Please design the endless track for a pool-cleaning robot. Each robot has two, so 160,000 a year.

It runs over two toothed wheels on fixed axes, 334 mm apart, with nothing to take up slack. From the front axis as datum, the front wheel has 40 gaps on a radius of 63 mm, and the rear wheel 20 gaps on 30.6 mm. The gaps are about 6.5 mm wide at the rim and 7.2 mm deep. The front axis must ride 69.5 mm above the floor, the rear one 37.1 mm. Chassis rim and side panel leave 41 mm of width.

The front wheel pulls with 116 N at the motor's rated torque and 257 N at stall, in both directions, at 11.7 m/min. The floor may be tile, liner or rough plaster, under chlorinated or salt water. Owners change the track by hand.

Axis height less wheel radius leaves 6.5 mm. I split it into a 3.5 mm band and 3 mm ribs. The band bends about its middle, so both wheels share a pitch of 10.17 mm there, and 96 cogs fill the loop. They are 5 mm high and taper from about 5.5 to 3 mm, to enter the gaps freely.

TPE of 90 Shore A grips wet tile and still pulls over the wheels by hand. With fixed axes the tension has to come from the track. I mould the loop 6.8 mm short in 976, or 0.7%, which gives about 23 N in each run.

It is moulded in its running shape, parted along the middle of its width. The 48 outer ribs slope at their ends, and two fine sipes lie between neighbours.

The weak point is stretch. At 116 N the 3.5 x 39 mm band gives by about 3.5%, so the slack run hangs loose and the cogs alone must hold. That needs a test at stall.

The model, in CadQuery:

```python
"""Track. TPE of 90 Shore A at its free length: stretched on, each run pulls with about 23 N. The loop is moulded in the shape in which it runs, not round"""

import math
import cadquery as cq

FRONT_TEETH, REAR_TEETH, TRACK_TEETH, TRACK_RIBS = 40, 20, 96, 48
FRONT_R, TRACK_T, TREAD, COG_H = 63, 3.5, 3, 5
TRACK_W = 39
SIPE = (0.7, 0.4)
TRACK_SHORT = 1.7  # the loop is moulded so much short at each end, and stretched on by 0.7%
FRONT_PITCH_R = FRONT_R + TRACK_T / 2  # the band bends about its middle: track and both wheels have one pitch there
REAR_PITCH_R = FRONT_PITCH_R * REAR_TEETH / FRONT_TEETH
PITCH, REAR_R = 2 * math.pi * FRONT_PITCH_R / FRONT_TEETH, REAR_PITCH_R - TRACK_T / 2
STRAIGHTS = TRACK_TEETH * PITCH - math.pi * (FRONT_PITCH_R + REAR_PITCH_R)
CENTRES = (STRAIGHTS + math.sqrt(STRAIGHTS**2 - 8 * (FRONT_R - REAR_R) ** 2)) / 4


def polar(r, angle, u=0, v=0):
    return u + r * math.cos(math.radians(angle)), v + r * math.sin(math.radians(angle))


def teardrop(a, ra, b, rb):
    """The outline round two circles."""
    way, lean = math.degrees(math.atan2(b[1] - a[1], b[0] - a[0])), math.degrees(math.acos((ra - rb) / math.dist(a, b)))
    p = [polar(ra, way + t, *a) for t in (lean, 180, -lean)] + [polar(rb, way + t, *b) for t in (-lean, 0, lean)]
    return (
        cq.Workplane("XY", origin=(0, 0, -TRACK_W / 2))
        .moveTo(*p[0])
        .threePointArc(p[1], p[2])
        .lineTo(*p[3])
        .threePointArc(p[4], p[5])
        .close()
    )


def on_track(s, centres):
    """Place on the inner face of a loop whose ends lie centres apart, s along its pitch line from the top of the front wheel: X points out of the loop."""
    tilt = math.degrees(math.asin((FRONT_R - REAR_R) / centres))
    run, top = centres * math.cos(math.radians(tilt)), 90 - 2 * tilt
    rear, front_arc, rear_arc = (run, REAR_R - FRONT_R), math.radians(270 - top) * FRONT_PITCH_R, math.radians(top + 90) * REAR_PITCH_R
    if s < front_arc:
        angle = top + math.degrees(s / FRONT_PITCH_R)
        at = polar(FRONT_R, angle)
    elif s < front_arc + run:
        angle, at = 270, (s - front_arc, -FRONT_R)
    elif s < front_arc + run + rear_arc:
        angle = 270 + math.degrees((s - front_arc - run) / REAR_PITCH_R)
        at = polar(REAR_R, angle, *rear)
    else:
        angle, at = top, polar(s - front_arc - run - rear_arc, top + 90, *polar(REAR_R, top, *rear))
    return cq.Location(cq.Vector(*at, 0), cq.Vector(0, 0, 1), angle)


def placed(body, places):
    """Copies of the body at all the places."""
    return cq.Workplane("XY").newObject([body.val().moved(place) for place in places])


half, centres, step = TRACK_W / 2, CENTRES - 2 * TRACK_SHORT, FRONT_R - REAR_R
rear, pitch = (math.sqrt(centres**2 - step**2), -step), (2 * centres + step**2 / centres + math.pi * (FRONT_PITCH_R + REAR_PITCH_R)) / TRACK_TEETH
rib_pitch = pitch * TRACK_TEETH / TRACK_RIBS

sipe = (
    cq.Workplane("XY")
    .box(SIPE[1] + 1, SIPE[0], TRACK_W + 2, centered=(False, True, True))
    .translate((TRACK_T - SIPE[1], 0, 0))
)
cog = (
    cq.Workplane("XY", origin=(0, 0, 0.05 - half))
    .polyline([(1, -3), (1, 3), (-COG_H, 1.5), (-COG_H, -1.5)])
    .close()
    .extrude(TRACK_W - 0.1)
)
across = (
    cq.Workplane("XY", origin=(0, 0, -half))
    .polyline([(TRACK_T - 1, -4.4), (TRACK_T + TREAD, -1.5), (TRACK_T + TREAD, 1.5), (TRACK_T - 1, 4.4)])
    .close()
    .extrude(TRACK_W)
)
ends = (
    cq.Workplane("XZ", origin=(0, 5, 0))
    .polyline([
        (0, 0.3 - half),
        (TRACK_T + 0.4, 0.3 - half),
        (TRACK_T + TREAD + 1, 7.5 - half),
        (TRACK_T + TREAD + 1, half - 7.5),
        (TRACK_T + 0.4, half - 0.3),
        (0, half - 0.3),
    ])
    .close()
    .extrude(10)
)
rib = across.intersect(ends)

track = teardrop((0, 0), FRONT_R + TRACK_T, rear, REAR_R + TRACK_T).extrude(TRACK_W)
track = track.cut(teardrop((0, 0), FRONT_R, rear, REAR_R).extrude(TRACK_W))
track = track.cut(
    placed(sipe, [on_track((k + f) * rib_pitch, centres) for k in range(TRACK_RIBS) for f in (0.11, 0.89)]),
    clean=False,
)
track = track.union(placed(cog, [on_track(k * pitch, centres) for k in range(TRACK_TEETH)]), clean=False)
track = track.union(placed(rib, [on_track((k + 0.5) * rib_pitch, centres) for k in range(TRACK_RIBS)]), clean=False)

result = track
```
